- Rises 60 mm with a turntable and a 600 kg rack on it. Datum: turntable axis; x right, y rearward, mm.
- Slewing ring on top: fixed ring 150 outside, eight M8 and two 6 mm dowels on 124. A camera looks up through its middle, 60 clear.
- Turntable gearbox below: pilot 50, four M5 on 70, at (−63, 109). Gear centres 126 apart.
- Four lifting lugs below at (±112.5, ±175), each with two M8 threads 28 apart along y.
- Two upright posts at (−4, −195) and (−4, 186); bush housings 35 in diameter, four M5 on 45. The posts' pitch varies slightly.
- Home switch M12 at (44, 164). Cable clamp below at (112, 0), two M4 44 apart.
- Worst load: 6.2 kN on one end's pair of lugs.
- M5 threads: camera (±45.5, 0), lid (±88, ±175), cable hanger (88.5, −96) and (88.5, −128).
- A bellows around it is 312 × 450 inside.
- 2,000 a year.

Height is scarce in a low carrier, so the frame is one flat plate with everything bolted to its faces: S355, 12 mm thick, laser-cut.

It bends between the lugs and the stiff ring. Across the rear window and gearbox seat, at y 98, about 150 mm of width is left. There 6.2 kN × 77 mm gives 477 N m and about 133 MPa, under half the yield.

Dowel holes, gearbox seat and front bush seat are machined in one set-up, which sets the gears' 126 mm centres. The front housing fits its 35 mm seat closely. The rear hole is 37 mm, so that housing can settle on its post before it is screwed down.

Three 64 mm windows save weight. The plate is 252 mm wide at its ends and 442 mm long; a small ear at one side carries the cable clamp. Gearbox screws are sunk, since the rim of the toothed outer ring turns over the nearest one, 5 mm above the plate.

The model, in build123d:

```python
"""Lift frame."""

import math
from functools import cache
from build123d import *

def polar(r, angle, about=(0, 0)):
    return about[0] + r * math.cos(math.radians(angle)), about[1] + r * math.sin(math.radians(angle))


def ring_of(pcd, count, start=0, about=(0, 0)):
    return [polar(pcd / 2, start + 360 * k / count, about) for k in range(count)]


def four(x, y, about=(0, 0)):
    return [(about[0] + i * x, about[1] + j * y) for j in (-1, 1) for i in (-1, 1)]


SIDES = (-1, 1)
CLEAR = {3: 3.4, 4: 4.5, 5: 5.5, 6: 6.6, 8: 9, 12: 13}
SUNK = {5: (10, 5.5), 8: (14, 8.5)}  # counterbores for ISO 4762 heads
LEAD_IN = 0.5
WELD_PLAY = 0.5
BULKHEAD_Y = 206
MOUNT_X = 28
MOUNT_T = 12
SHEET_T = 2.5
CAMERA_HAT = (64, 60, 56)  # inside width, height, length
HAT_SCREW = 11
CAMERA_HOLE = 60
LIFT_Y = 175
BELL_X = 138
ROD_T = 14
PIN_BUSH = (18, 12, 24, 1)  # ISO 3547
LINK_X = BELL_X - PIN_BUSH[3]
FRAME_T = 12
FRAME_EDGE = [(100, 60), (126, 90), (126, 203), (70, 203), (45, 221)]  # one quarter of the lift frame
FRAME_WINDOWS, FRAME_WINDOW_D, FRAME_EAR = [(50, 112), (45, -128), (-45, -128)], 64, (64, 24, 6)
LUG, LUG_SCREW = (44, 36, 18), 14
LUG_X = LINK_X - ROD_T - PIN_BUSH[3] - WELD_PLAY - LUG[2] / 2
FOOT_D = 40
GUIDES = [(MOUNT_X - MOUNT_T - FOOT_D / 2, y) for y in (-195, BULKHEAD_Y - FOOT_D / 2)]  # the upright posts, front and rear
BUSH_D = 35
BUSH_PCD = 45
BUSH_FLOAT = 1
MODULE = 2
RING_TEETH = 108
PINION_TEETH = 18
RING_PCD = 124
PINION_ANGLE = 120
PINION_AT = polar(MODULE * (RING_TEETH + PINION_TEETH) / 2, PINION_ANGLE)
ANGLE_PILOT = 50
ANGLE_PCD = 70
HOME_R = 170
HOME_ANGLE = 75
HOME_AT = polar(HOME_R, HOME_ANGLE)
GUARD_SCREWS = four(88, 175)
LOOP_Y = -112
LOOP_X = (112, 204)
JAW = (54, 10, 6)
JAW_SCREW = 22
HANGER_X = LOOP_X[0] - JAW[2] - SHEET_T
HANGER_SCREW = (15, 16)
CUT = Mode.SUBTRACT


def turned(*points):
    """A solid of revolution about z through (radius, z) points."""
    with BuildPart() as part:
        with BuildSketch(Plane.XZ):
            Polygon(*points, align=None)
        revolve(axis=Axis.Z)
    return part.part


def rounded(points, r):
    with BuildSketch() as sketch:
        Polygon(*points, align=None)
        fillet(sketch.vertices(), r)
    return sketch.sketch


@cache
def seat(d, low, high):
    """A through bore with a lead-in at both ends."""
    r = d / 2
    return turned((0, low), (r + LEAD_IN, low), (r, low + LEAD_IN), (r, high - LEAD_IN), (r + LEAD_IN, high), (0, high))


def holes(spots, d):
    """Cuts round holes in the open sketch."""
    with Locations(*spots):
        Circle(d / 2, mode=CUT)


CAMERA_FEET = [(s * (CAMERA_HAT[0] / 2 + SHEET_T + HAT_SCREW), 0) for s in SIDES]
LUG_PLACES = [(s * LUG_X, e * LIFT_Y) for e in SIDES for s in SIDES]
LUG_SCREWS = [(x, y + k * LUG_SCREW) for x, y in LUG_PLACES for k in SIDES]
GUIDE_SCREWS = [at for guide in GUIDES for at in ring_of(BUSH_PCD, 4, 45, guide)]
RING_SCREWS, RING_DOWELS, DOWEL = ring_of(RING_PCD, 8, 22.5), ring_of(RING_PCD, 2, 90), (6, 20)
ANGLE_SCREWS = ring_of(ANGLE_PCD, 4, 45, PINION_AT)
HANGER_FEET = [(HANGER_X - HANGER_SCREW[0], LOOP_Y + k * HANGER_SCREW[1]) for k in SIDES]
FRAME_TAPS = {8: RING_SCREWS, 5: GUIDE_SCREWS + CAMERA_FEET + GUARD_SCREWS + HANGER_FEET, 4: [(LOOP_X[0] + k * JAW_SCREW, 0) for k in SIDES]}

half = [(x, -y) for x, y in reversed(FRAME_EDGE)] + FRAME_EDGE
with BuildPart() as part:
    with BuildSketch():
        add(rounded(half + [(-x, -y) for x, y in half], 8))
        with Locations((LOOP_X[0], 0)):  # for the loom's clamp
            RectangleRounded(*FRAME_EAR)
        holes([(0, 0)], CAMERA_HOLE)
        holes(FRAME_WINDOWS, FRAME_WINDOW_D)
        holes(GUIDES[1:], BUSH_D + 2 * BUSH_FLOAT)
        holes(LUG_SCREWS, CLEAR[8])
        holes(RING_DOWELS, DOWEL[0])
        holes([HOME_AT], 12)
        for d, spots in FRAME_TAPS.items():
            holes(spots, d)
    extrude(amount=FRAME_T)
    for at, d in ((PINION_AT, ANGLE_PILOT), (GUIDES[0], BUSH_D)):
        with Locations(at):
            add(seat(d, 0, FRAME_T), mode=CUT)
    with Locations(*[(x, y, FRAME_T) for x, y in ANGLE_SCREWS]):
        CounterBoreHole(CLEAR[5] / 2, SUNK[5][0] / 2, SUNK[5][1])

result = part.part
```
